This piece closes a wheel's hub motor on the side of the leg, and turns with the wheel. Depths count from the hub shell's joint face toward the leg.

- Shell: bore 118 mm, free for 13 mm behind the joint; face out to 130 mm; six M3 threads on a 124 mm circle.
- Tyre: slides off its 130 mm seat unless held on this side. It has a recess of 141 mm, 4 mm deep, for that.
- Bearing 6002 (15 x 32 x 9) at depth 1 to 10, pressed in; it takes 0.8 kN in a kerb drop. A 20 x 28 x 4 shaft seal follows it.
- A standing brake, 85 mm across with a 44 mm hollow round the bearing, reaches depth 14. Its notched 3 mm disc, at depth 10, must turn with the cover. A bought M6 x 12 dog-point screw drives it, and must be reachable from outside to free the wheel.
- The leg's face is at depth 22.
- Rain and puddles; must come off for service. 72 a year.

Bearing, seal and shell must share one axis, so this is a turned part, finished on the mill. 6061 is light, takes the bearing's press fit and stands rain without a coating.

A spigot 7 mm long centres the cover in the shell with 0.03 mm of play on the radius. Its groove leaves 1.55 mm for a 2 mm O-ring, a squeeze of 22 %. The 140 mm flange is 4 mm thick, fills the tyre's recess and keeps the tyre on.

The drum is 104 mm across and ends at depth 17, 5 mm short of the leg. It is hollowed to 2 mm walls round the brake. The bearing's boss is 40 mm across: 4 mm of metal round the ring, and 2 mm clear of the brake.

A 2 mm wall can't hold an M6 thread, so a lug inside gives the dog screw 8.8 mm, and still clears the brake by 0.7 mm. The screw's hole opens into the hub, past the O-ring and the shaft seal, and a bare thread would let rain and puddles in. So the screw is set with soft thread sealant, on its outer turns only, to keep the brake clean; the sealant is renewed whenever the screw has been turned. Since the O-ring and the close spigot hold the cover tight, three M3 threads between the six screws jack it off.

The part in FreeCAD (millimetres):

```python
"""Hub cover. z = 0 is the middle of the tyre; the joint face is at z = -23, and the leg lies toward -z."""

import math
import FreeCAD as App
import Part
from FreeCAD import Vector


def sin(angle):
    return math.sin(math.radians(angle))


def cos(angle):
    return math.cos(math.radians(angle))


def ring_of(radius, count, start=0):
    """Points evenly spaced on a circle."""
    return [(radius * cos(start + 360 * k / count), radius * sin(start + 360 * k / count)) for k in range(count)]


CLEAR = {3: 3.4, 4: 4.5, 5: 5.5, 6: 6.6, 8: 9.0}  # ISO 273 medium
LEAD_IN = 0.5
SLIP = 0.03
TYRE_HALF = 27
SEAT_HALF = 23
RIM_R = 70
HUB_WALL = 2
DRUM_R, DRUM_END = 52, -40
BARREL_R = 59  # the rotor's seat
HUB_BEARING, HUB_TIGHT = (15, 32, 9), 0.02  # 6002-2RS C3 in an N7 seat, with retaining compound for the warm hub
HUB_SEAL = (20, 28, 4)  # runs on the axle's sleeve
INNER_BEARING_Z = -33
BOSS_R = 20
COVER_POCKET_R = 50
SPIGOT_BORE_R = 56
SPIGOT_END, GROOVE_R, GROOVE_Z, GROOVE_W = -16, 57.45, -21, 2.65  # for an O-ring of 2 mm cord
COVER_SCREW_R = 62
COVER_SCREWS, JACK_SCREWS = ring_of(COVER_SCREW_R, 6), ring_of(COVER_SCREW_R, 3, 30)  # three threads jack the cover off the shell
BRAKE_R = 42.5
DISC_Z = -33
DOG_SCREW = (6, 12)  # its hole opens into the hub: set with soft thread sealant on the outer turns
LUG_R = 9
LUG_BLEND = 8.2


def turned(profile):
    """A solid from its half section, as (radius, z)."""
    points = [Vector(r, 0, z) for r, z in profile]
    face = Part.Face(Part.makePolygon(points + points[:1]))
    return face.revolve(Vector(0, 0, 0), Vector(0, 0, 1), 360)


def tube(bore, outside, length, z=0):
    return turned([(bore / 2, z), (outside / 2, z), (outside / 2, z + length), (bore / 2, z + length)])


def holes(z, points, d, depth):
    """Holes that go down into the piece from height z."""
    return [Part.makeCylinder(d / 2, depth, Vector(x, y, z - depth)) for x, y in points]


HUB_SEAT_R = (HUB_BEARING[1] - HUB_TIGHT) / 2
INNER_SEAT_END = INNER_BEARING_Z + HUB_BEARING[2]
COVER_FLOOR = DRUM_END + HUB_WALL
SEAL_Z, SPIGOT_R = INNER_BEARING_Z - HUB_SEAL[2] - 0.5, BARREL_R - SLIP
COVER_OUTSIDE = [(DRUM_R - 2, DRUM_END), (DRUM_R, DRUM_END + 2), (DRUM_R, -TYRE_HALF), (RIM_R - 1, -TYRE_HALF), (RIM_R, 1 - TYRE_HALF)]
COVER_SPIGOT = [(SPIGOT_R - LEAD_IN, SPIGOT_END), (SPIGOT_R, SPIGOT_END - LEAD_IN), (SPIGOT_R, -SEAT_HALF), (RIM_R, -SEAT_HALF)]
COVER_INSIDE = [(SPIGOT_BORE_R, SPIGOT_END), (SPIGOT_BORE_R, INNER_SEAT_END), (HUB_SEAT_R + LEAD_IN, INNER_SEAT_END), (HUB_SEAT_R, INNER_SEAT_END - LEAD_IN), (HUB_SEAT_R, INNER_BEARING_Z),
                (HUB_SEAL[1] / 2, INNER_BEARING_Z), (HUB_SEAL[1] / 2, SEAL_Z), (HUB_SEAL[0] / 2 + 1, SEAL_Z), (HUB_SEAL[0] / 2 + 1, DRUM_END)]


def cover_hollow():
    """Round the bearing's boss, with a lug for the dog screw."""
    lug_y = BRAKE_R + 0.7 + LUG_R
    # the blend's centre: its arc touches the pocket's wall from inside and the lug from outside
    to_axis, to_lug = COVER_POCKET_R - LUG_BLEND, LUG_R + LUG_BLEND
    y = (to_axis**2 - to_lug**2 + lug_y**2) / (2 * lug_y)
    x = math.sqrt(to_axis**2 - y**2)
    centre, lug = Vector(x, y, 0), Vector(0, lug_y, 0)
    outward = centre / to_axis
    inward = (lug - centre) / to_lug
    on_wall = centre + outward * LUG_BLEND
    on_lug = centre + inward * LUG_BLEND
    middle = centre + (outward + inward).normalize() * LUG_BLEND

    def other_side(p):
        return Vector(-p.x, p.y, p.z)

    arcs = [
        Part.Arc(other_side(on_wall), Vector(0, -COVER_POCKET_R, 0), on_wall),
        Part.Arc(on_wall, middle, on_lug),
        Part.Arc(on_lug, Vector(0, lug_y - LUG_R, 0), other_side(on_lug)),
        Part.Arc(other_side(on_lug), other_side(middle), other_side(on_wall)),
    ]
    face = Part.Face(Part.Wire([arc.toShape() for arc in arcs]))
    face.translate(Vector(0, 0, COVER_FLOOR))
    depth = INNER_SEAT_END - COVER_FLOOR
    boss = Part.makeCylinder(BOSS_R, depth, Vector(0, 0, COVER_FLOOR))
    return face.extrude(Vector(0, 0, depth)).cut(boss)


part = turned([*COVER_OUTSIDE, *COVER_SPIGOT[::-1], *COVER_INSIDE])
part = part.cut(cover_hollow())
part = part.cut(Part.makeCylinder(DOG_SCREW[0] / 2, DOG_SCREW[1], Vector(0, DRUM_R, DISC_Z), Vector(0, -1, 0)))
part = part.cut(tube(2 * GROOVE_R, 2 * BARREL_R, GROOVE_W, GROOVE_Z))
for hole in holes(-SEAT_HALF, COVER_SCREWS, CLEAR[3], TYRE_HALF - SEAT_HALF):
    part = part.cut(hole)
for hole in holes(-SEAT_HALF, JACK_SCREWS, 3, TYRE_HALF - SEAT_HALF):
    part = part.cut(hole)

result = part.removeSplitter()
Part.show(result)
```
